This toothed pin drives the output gear of a small servo and is itself driven by a wheel fixed on it; 1,500 a year, greased, 214 rpm. With zero at the lower bush's thrust face, it runs in a 3.5 mm bore from -3.8 to 0 and a 3 mm bore from 14.1 to 17.2, meets the output gear (module 0.5, 38 teeth, shifted in 0.4, 20 degrees, 12.25 mm away) from 0.3 to 8.3, carries the wheel from 8.6 to 12, and is passed by another wheel that comes within 2.15 mm of its axis from 12.3 to 13.8. At rare stalls the output gear's teeth press with 879 N and the carried wheel's with 295 N, from nearly opposite sides, so that both forces push the same way.

The centre distance gives 11 teeth, with roots 4.65 across. A bore for a separate pin would leave too thin a rim, so teeth and pin are one piece of 16MnCr5: turned, hobbed, case-hardened, then ground on journals and seat. Shifting the teeth out by 0.4 module avoids undercut.

The same teeth run on to 12, turned down to 6 mm across, and carry the wheel. Their form passes the torque without a key, and the full teeth below make its stop.

The lower bush takes (879 × 11.35 + 295 × 5.35) / 17.5 = 660 N, or 54 MPa on 3.5 × 3.5 mm. The upper one takes the other 514 N, or 61 MPa on 3 × 2.8 mm. The journal bends with about 320 MPa at its shoulder, so it has a 0.15 fillet.

Above the seat the neck is 3.7 across, which clears the passing wheel by 0.3. At its foot it bends with 514 × 3.65 / 4.97 = 377 MPa, more than the journals do, and a sharp corner would concentrate that, so it has a 0.15 fillet as well. The fillet ends at 12.15, below the passing wheel. Plain shoulders leave 0.1 mm of end play at each bush.

The model, in CadQuery:

```python
"""Third pinion. Z = 0 lies 1 mm above the lower bush's thrust face."""

import math
import cadquery as cq

LEAD_IN = 0.3  # length of the lead-ins, along the pin
TAPER = LEAD_IN * math.tan(math.radians(30))  # bushes and gear pins have their lead-in at 30 degrees


class Gear:
    def __init__(self, module, teeth, shift, backlash, addendum=1):
        self.module = module
        self.teeth = teeth
        self.shift = shift
        self.backlash = backlash
        self.addendum = addendum


PRESSURE_ANGLE = 20
ROOT_FILLET = 0.25  # modules
SHIFT = 0.4
PINION_3 = Gear(0.5, 11, SHIFT, 0.01)
GEAR_FLOOR = -1.3  # floor under the output gear
CEILING = 13.4  # the upper bush's flange lies against it
PIN_FLOAT = 0.1  # at each end of a gear pin
WHEEL_3_Z = (7.6, 11)
OUTPUT_GEAR_Z = (-0.7, 7.3)
SEAT_3_D = 6
COLLAR_3_D = 4.6
NECK_3_D = 3.7


class Bush:
    def __init__(self, bore, seat, press, length, flange_d):
        self.bore = bore
        self.seat = seat
        self.press = press
        self.length = length
        self.flange_d = flange_d


BUSH_PRESS = 0.025  # the middle of s7, in H7 seats
MEDIUM_BUSH = Bush(3, 4.2, BUSH_PRESS, 2.8, 5.2)
LARGE_BUSH = Bush(3.5, 4.8, BUSH_PRESS, 3.5, 5.8)
BUSH_FLANGE = 0.3
JOURNAL_PLAY = 0.01  # ground journals, in bores that are sized again once the bushes are pressed in
JOURNAL_FILLET = 0.15  # at the neck's foot as well


def polar(radius, degrees):
    return (radius * math.cos(math.radians(degrees)), radius * math.sin(math.radians(degrees)))


def tip_d(gear):
    return gear.module * (gear.teeth + 2 * gear.addendum + 2 * gear.shift)


def root_d(gear):
    return gear.module * (gear.teeth - 2.5 + 2 * gear.shift)


def flank(gear, outside_d, count):
    """(radius, half the tooth's angle) along the involute, from the root fillet to the tip."""
    pressure = math.radians(PRESSURE_ANGLE)
    pitch_r = gear.module * gear.teeth / 2
    base_r = pitch_r * math.cos(pressure)
    thickness = gear.module * (math.pi / 2 + 2 * gear.shift * math.tan(pressure)) - gear.backlash
    start = max(base_r, root_d(gear) / 2 + ROOT_FILLET * gear.module)
    points = []
    for k in range(count):
        radius = start + (outside_d / 2 - start) * (k / (count - 1)) ** 1.5
        angle = math.acos(min(base_r / radius, 1))
        points.append((radius, math.degrees(thickness / (2 * pitch_r) + math.tan(pressure) - pressure - math.tan(angle) + angle)))
    return points


def gear_outline(gear, outside_d):
    """Involute teeth, the first on +X."""
    side = flank(gear, outside_d, 5)
    root_r, step, fillet_r = root_d(gear) / 2, 360 / gear.teeth, ROOT_FILLET * gear.module
    (start_r, foot), (tip_r, land) = side[0], side[-1]
    toe = math.degrees(fillet_r / root_r)
    fillet_mid_r, fillet_mid = root_r + 0.3 * (start_r - root_r), foot + 0.4 * toe
    outline = cq.Workplane("XY").moveTo(*polar(root_r, -foot - toe))
    for k in range(gear.teeth):
        middle = k * step
        outline = (
            outline
            .threePointArc(polar(fillet_mid_r, middle - fillet_mid), polar(start_r, middle - foot))
            .spline([polar(radius, middle - half) for radius, half in side[1:]], includeCurrent=True)
            .threePointArc(polar(tip_r, middle), polar(tip_r, middle + land))
            .spline([polar(radius, middle + half) for radius, half in side[-2::-1]], includeCurrent=True)
            .threePointArc(polar(fillet_mid_r, middle + fillet_mid), polar(root_r, middle + foot + toe))
            .threePointArc(polar(root_r, middle + step / 2), polar(root_r, middle + step - foot - toe))
        )
    return outline.close()


HIGH_SHOULDER = CEILING - BUSH_FLANGE - PIN_FLOAT
MEDIUM_JOURNAL, LARGE_JOURNAL = (bush.bore - JOURNAL_PLAY for bush in (MEDIUM_BUSH, LARGE_BUSH))
PIN_3_STEPS = [(0, GEAR_FLOOR - LARGE_BUSH.length), (LARGE_JOURNAL, GEAR_FLOOR + BUSH_FLANGE + PIN_FLOAT), (COLLAR_3_D, OUTPUT_GEAR_Z[0]),
               (tip_d(PINION_3), WHEEL_3_Z[0]), (SEAT_3_D, WHEEL_3_Z[1]), (NECK_3_D, HIGH_SHOULDER), (MEDIUM_JOURNAL, CEILING + MEDIUM_BUSH.length)]


def turned(points):
    """Revolves a half section of (radius, Z) about Z."""
    return cq.Workplane("XZ").polyline(points).close().revolve(360, (0, 0, 0), (0, 1, 0))


def round_edges(part, places):
    """The circular edges at these (Z, diameter)."""
    return part.edges("%CIRCLE").filter(
        lambda edge: any(abs(edge.Center().z - z) < 1e-4 and abs(edge.radius() - d / 2) < 1e-4 for z, d in places)
    )


def shaft_section(steps, tapered):
    """The half section of a stepped shaft, as (radius, Z), with slim lead-ins at the tapered (Z, diameter)."""
    points = [(0, steps[0][1])]
    for (_, z0), (d, z1) in zip(steps, steps[1:]):
        for z, inward in ((z0, 1), (z1, -1)):
            if (z, d) in tapered:
                points += [(d / 2 - TAPER, z), (d / 2, z + inward * LEAD_IN)][::inward]
            else:
                points.append((d / 2, z))
    return [*points, (0, steps[-1][1])]


def cut_teeth(part, gear, z0, z1):
    teeth = gear_outline(gear, tip_d(gear) + 0.1 * gear.module).extrude(z1 - z0)
    gaps = cq.Workplane("XY").circle(tip_d(gear)).extrude(z1 - z0).cut(teeth)
    return part.cut(gaps.translate((0, 0, z0)))


(_, start), (low_d, low_shoulder), *_, (_, high_shoulder), (high_d, end) = PIN_3_STEPS
pin = turned(shaft_section(PIN_3_STEPS, [(start, low_d), (end, high_d), (WHEEL_3_Z[1], SEAT_3_D)]))
pin = round_edges(pin, [(low_shoulder, low_d), (high_shoulder, high_d), (WHEEL_3_Z[1], NECK_3_D)]).fillet(JOURNAL_FILLET)
pin = cut_teeth(pin, PINION_3, OUTPUT_GEAR_Z[0], WHEEL_3_Z[1])

result = pin
```
